A 17.5 g electric motor sits in the open neck of a gearbox, and this part keeps it pressed home. Along the motor's axis from its front face, the neck ends at 12 mm and the motor at 25 mm, where a rear boss 10 mm across stands 2 mm out. The neck has two opposite flats, 8.6 mm from the axis. On each is a hook 4.5 mm wide and 1.9 high, with its catching edge at 3.5 mm and a ramp behind it up to 7 mm. On one side two solder tags stand out at 22 mm, their inner faces 5.8 mm either side of the middle. It goes on by hand and must allow the motor to be changed. 10,000 are wanted a year.

An elastic part can take up length tolerances and still push, so this is a U-shaped strap moulded in TPU of 95 Shore A. It is made 0.7 mm short at the motor's end and 0.5 mm short at the hooks. Fitted, it is stretched 1.2 mm, which I estimate gives over 10 N; that remains to be tested. Ten newtons is nearly sixty times the motor's weight.

A ring with a 10.2 mm hole sits round the rear boss and centres the strap. The legs are 1.1 mm thick and about 8.2 mm wide, so one passes between the solder tags with about 1.7 mm on each side. Toward the hooks they widen to 13 mm and thicken to 1.7 mm, because the 4 × 5 mm windows there take away section. The legs splay slightly toward their tips, which lets the moulding draw off its core; a side core opens each window.

The model, in build123d:

```python
"""Motor strap. An elastic U with a ring round the end cap's boss; its two thick eyes hang on the hooks and hold the motor in the neck.
x runs back along the motor's axis, with the motor's front face at x = 26; the neck's flats face +z and -z."""

import math
from build123d import *

DRAFT, CORE_DRAFT = 1, 0.55  # degrees: the legs' splay; the taper of the strap's side edges
CASE_FRONT = 26
CASE_H = 22.5
NECK_END = 38
NECK_HALF = 8.6
HOOK_X = 29.5
HOOK_L = 3.5
HOOK_W = 4.5
RUN = 0.2
MOTOR_L = 25
REAR_BOSS = 10
STRAP_T, STRAP_EYE_T, STRAP_BACK, STRAP_BEND, STRAP_RING = 1.1, 1.7, 2.2, 2, 13.5
STRAP_W, STRAP_EYE_W = 8.6, 13
STRAP_TIP, STRAP_EYE_END, STRAP_WAIST = 27, 35, 40
WINDOW_L, WINDOW_W = HOOK_L + 0.5, HOOK_W + 0.5
STRAP_STRETCH, EYE_STRETCH = 0.7, 0.5  # it is moulded this much short at the end cap and at the hooks, and so presses the motor home with over 10 N
MOTOR_BACK, WINDOW_X = CASE_FRONT + MOTOR_L - STRAP_STRETCH, HOOK_X + EYE_STRETCH
STRAP_END = MOTOR_BACK + STRAP_BACK


def lean(height, degrees=DRAFT):
    """How far a drafted wall moves over that height."""
    return height * math.tan(math.radians(degrees))


def strap_inside(x):
    """The legs touch the neck's end and splay toward their tips."""
    return NECK_HALF + lean(NECK_END - x)


def strap_plan():
    """The strap seen square to the neck's flats: a band that widens to an eye."""
    widths = ((STRAP_TIP, STRAP_EYE_W), (STRAP_EYE_END, STRAP_EYE_W), (STRAP_WAIST, STRAP_W), (STRAP_END, STRAP_W))
    edge = [(x, width / 2 - lean(x - STRAP_TIP, CORE_DRAFT)) for x, width in widths]
    with BuildSketch() as plan:
        Polygon(*[(x, -y) for x, y in edge], *edge[::-1], align=None)
    return plan.sketch


inner_corner = (MOTOR_BACK, strap_inside(MOTOR_BACK))
outer_corner, *leg = [(x, strap_inside(x) + t) for x, t in ((STRAP_END, STRAP_T), (STRAP_WAIST, STRAP_T), (STRAP_EYE_END, STRAP_EYE_T), (STRAP_TIP, STRAP_EYE_T))]
with BuildPart() as strap:
    with BuildSketch(Plane.XZ) as bow:
        Polygon((STRAP_TIP, strap_inside(STRAP_TIP)), inner_corner, (MOTOR_BACK, 0), (STRAP_END, 0), outer_corner, *leg, align=None)
        fillet(bow.vertices().sort_by_distance(inner_corner)[0], STRAP_BEND)
        fillet(bow.vertices().sort_by_distance(outer_corner)[0], STRAP_BEND + STRAP_T)
        mirror(about=Plane.XZ)
    extrude(amount=STRAP_EYE_W, both=True)
    extrude(strap_plan(), amount=CASE_H, both=True, mode=Mode.INTERSECT)
    with Locations((WINDOW_X, 0)):
        Box(WINDOW_L, WINDOW_W, CASE_H, align=(Align.MIN, Align.CENTER, Align.CENTER), mode=Mode.SUBTRACT)
    with BuildSketch(Plane.YZ.offset(MOTOR_BACK)):
        Circle(STRAP_RING / 2)
    extrude(amount=STRAP_BACK)
    with BuildSketch(Plane.YZ.offset(MOTOR_BACK)):
        Circle((REAR_BOSS + RUN) / 2)
    extrude(amount=STRAP_BACK, mode=Mode.SUBTRACT)

result = strap.part
```
